This part closes the rear of a flameproof motor shell and carries the motor's terminal chamber. Distances are from the shell's end face, inward unless stated.

- Shell: 127 outside, bored 119 for 48 deep, with four radial 6.6 holes 9 in, at 45 degrees to the vertical.
- Inside, the brake's screw heads end 56 in; leads must pass round the brake, which is 103 across.
- Terminal cap, outside: a 63.9 spigot 6 long, a 127 flange, and four 6.6 holes on a 100 circle, at 0 and 90 degrees.
- A line bushing with an M25 x 1.5 thread 15 long and a 30 mm hexagon passes through the middle.

An explosion inside may reach 1 MPa. Both joints must hold flame to GB 3836.2 and keep water out. The robot works in wet coal mines. Twenty a year are needed.

At 1 MPa the 119 bore pushes the lid out with 11.1 kN. The shell's wall is too thin for axial screws, so four radial M6 screws hold the lid in shear, 2.8 kN each.

The lid is turned from S355 bar. Its spigot is 118.94 across and 45 long, which leaves 24.5 mm of unbroken flame path before the O-ring groove. As the lid goes in, its O-ring crosses the shell's four radial holes, whose edges, if left sharp, could cut it and let water in. The shell's designer is therefore asked to round these edges inside the bore by 0.5, and the ring is greased before the lid is fitted. The spigot is hollowed to 108, which gives the leads that come round the brake room to turn in to the bushing, and it stops 11 short of the brake's screws.

The web is 15 thick under the bushing, which gives the M25 thread its full length. In the outer face, a recess 64 across and 7 deep centres the terminal cap, and a step round it, 72 across and 2.3 deep, holds that joint's O-ring.

The cap's four M6 threads are 10 deep and blind, with 8.5 mm left under the drill's point, so they open no path into the shell. They stand between the radial screws. A 127 flange, 6 thick, stops the lid on the shell's end.

The model, in build123d:

```python
"""Motor lid. z runs along the motor's axis and out of the shell, whose end face lies at z = 464."""

import functools
import math
from build123d import *

SHELL_D = 127
SHELL_FIT = 119
SHELL_START = 83
SHELL_END = 464
SHELL_SCREWS = (SHELL_START + 9, SHELL_END - 9)
TERMINAL_D = 64
TERMINAL_PCD = 100
TERMINAL_SINK = 7  # the lid's recess, which centres the cap and seats the bushing
SEAL_W = 4
SEAL_DEPTH = 2.3
PITCH = {3: 0.5, 4: 0.7, 5: 0.8, 6: 1, 8: 1.25, 10: 1.5, 12: 1.75, 16: 2}


def half_section(*points):
    """The half section of a turned piece on XZ, from (diameter, z) or (diameter, z, chamfer) round its outline."""
    corners, flat = [], [Vector(p[0] / 2, p[1]) for p in points]
    for k, (p, here) in enumerate(zip(points, flat)):
        beside = (flat[k - 1], flat[(k + 1) % len(flat)])
        corners += [here + (other - here).normalized() * p[2] for other in beside] if len(p) > 2 else [here]
    with BuildSketch(Plane.XZ) as sketch:
        Polygon(*[(c.X, c.Y) for c in corners], align=None)
    return sketch.sketch


@functools.cache
def tapped_hole(d, depth, run_out):
    """A blind tapped hole down from z = 0, with the drill's run-out and point below the thread."""
    core, bottom = round(d - PITCH[d], 1), depth + run_out * PITCH[d]
    with BuildPart(mode=Mode.PRIVATE) as hole:
        revolve(half_section((0, 0), (d, 0), (d, -depth), (core, -depth), (core, -bottom), (0, -bottom - 0.3 * core)), Axis.Z)
    return hole.part


def tap(d, depth, run_out=2):
    add(tapped_hole(d, depth, run_out), mode=Mode.SUBTRACT)


def circle_of(pcd, count, first=0):
    return [(pcd / 2 * math.cos(a), pcd / 2 * math.sin(a)) for a in (math.radians(first + 360 * k / count) for k in range(count))]


RING_GROOVE, RING_W = SHELL_FIT - 2 * SEAL_DEPTH, SEAL_W  # for O-rings 114 x 3
RING_AT = (SHELL_SCREWS[0] + 8, SHELL_SCREWS[1] - 8)


def ring_groove(z):
    spigot = SHELL_FIT - 0.06
    return [(spigot, z - RING_W / 2), (RING_GROOVE, z - RING_W / 2), (RING_GROOVE, z + RING_W / 2), (spigot, z + RING_W / 2)]


def round_shell(d, z):
    """The places of the shell's four radial screws."""
    return [Rot(0, 0, 45 + 90 * k) * Pos(d / 2, 0, z) * Rot(0, 90, 0) for k in range(4)]


LID_WEB, LID_END = SHELL_END - 16, SHELL_END + 6
TERMINAL_SEAT = LID_END - TERMINAL_SINK
TERMINAL_SCREWS = circle_of(TERMINAL_PCD, 4)

spigot, start, groove = SHELL_FIT - 0.06, SHELL_END - 45, TERMINAL_D + 2 * SEAL_W
with BuildPart() as lid:
    revolve(half_section((108, start, 0.5), (spigot, start, 1.5), *ring_groove(RING_AT[1]), (spigot, SHELL_END), (SHELL_D, SHELL_END, 0.5), (SHELL_D, LID_END, 1.5),
                         (groove, LID_END), (groove, LID_END - SEAL_DEPTH), (TERMINAL_D, LID_END - SEAL_DEPTH), (TERMINAL_D, TERMINAL_SEAT),
                         (25, TERMINAL_SEAT), (25, LID_WEB), (108, LID_WEB)), Axis.Z)
    with Locations(*round_shell(spigot, SHELL_SCREWS[1])):
        tap(6, 11.5)
    with Locations((0, 0, LID_END)), Locations(*TERMINAL_SCREWS):
        tap(6, 10)

result = lid.part
```
